The top of a generator set's shallow fuel tank closes a tub 3500 mm long and 1870 wide, and what is spilt on it must run into the tray that surrounds the tank. From the tank's front end and centre line, three 3 mm baffles with their front faces at x = 875, 1750 and 2625 each offer six upright tabs 60 wide, at y = ±160, ±470 and ±780; a filler neck of 52.3 bore stands at (1600, -850), and threaded bosses for M24 fittings at (2150, 760), (1660, 830), (1850, 760) and (2270, 820), while the skid's webs are 954 from the centre line and cross bearers pass 10 above. Overfilling can raise diesel 400 mm above the top, and 150 tanks are made a year.

Diesel standing 400 mm up the neck presses the top upward with 840 × 9.81 × 0.4 = 3.3 kPa. That decides how the sheet is held.

It is a flat 4 mm sheet of S235, laser-cut, welded on and painted. If it were held at its edges only, a strip across the tank would see 0.0033 × 1864² / 8 / (4² / 6) = 540 MPa in bending, more than twice its yield. So 18 slots, 3.3 × 60.3, take the baffles' tabs, which are welded in from above. The span falls to 875 mm and the same sum gives 118 MPa.

The sheet is 1884 wide. It stands 7 mm over the tub on each side, a ledge for the weld, and stops 12 short of the webs. Spilt fuel runs off through that gap into the tray.

The bosses' holes are 26, so they stay clear of the 24 mm threads.

The model, in build123d:

```python
"""Tank top. What is spilt on it runs off its edges into the bund."""

from build123d import *

def about(size, middle=0):
    """The two ends of a size that is centred on a place."""
    return middle - size / 2, middle + size / 2


FLOOR_T = 4
TANK_X = (1100, 4600)
TANK_W = 1870
TANK_T = 3
TANK_L = TANK_X[1] - TANK_X[0]
TANK_LEDGE = 7
TANK_BAFFLES = 3
TANK_BAFFLE_X = [TANK_L * (k + 1) / (TANK_BAFFLES + 1) for k in range(TANK_BAFFLES)]
BAFFLE_TAB, BAFFLE_TAB_Y = 60, (-780, -470, -160, 160, 470, 780)  # welded through slots in the top, they tie it down
FILLER_AT = (2700, -850)
FILLER_D = 60.3
FILLER_WALL = 4
SENDER_AT, SUCTION_AT, RETURN_AT, VENT_AT = (3250, 760), (2760, 830), (2950, 760), (3370, 820)
TANK_PORT = 24
Z = Vector(0, 0, 1)
CUT = Mode.SUBTRACT


def block(xs, ys, zs, radius=0, along=None, mode=Mode.ADD):
    """A box between limits; its edges along one axis, or all of them, may be rounded."""
    low, high = zip(*(sorted(limits) for limits in (xs, ys, zs)))
    box = Solid.make_box(*(b - a for a, b in zip(low, high)), Plane(low))
    if radius:
        box = box.fillet(radius, box.edges().filter_by(along) if along else box.edges())
    add(box, mode=mode)


def bosses(places, way, diameter, length, mode=Mode.ADD):
    add([Solid.make_cylinder(diameter / 2, length, Plane(tuple(at), z_dir=way)) for at in places], mode=mode)


def drill(places, way, diameter, depth):
    bosses(places, way, diameter, depth, CUT)


with BuildPart() as top:
    block((0, TANK_L), about(TANK_W + 2 * TANK_LEDGE), (0, FLOOR_T))
    for x in TANK_BAFFLE_X:
        for y in BAFFLE_TAB_Y:
            block(about(TANK_T + 0.3, x + TANK_T / 2), about(BAFFLE_TAB + 0.3, y), (0, FLOOR_T), mode=CUT)
    drill([(FILLER_AT[0] - TANK_X[0], FILLER_AT[1], 0)], Z, FILLER_D - 2 * FILLER_WALL, FLOOR_T)
    drill([(x - TANK_X[0], y, 0) for x, y in (SENDER_AT, SUCTION_AT, RETURN_AT, VENT_AT)], Z, TANK_PORT + 2, FLOOR_T)

result = top.part
```
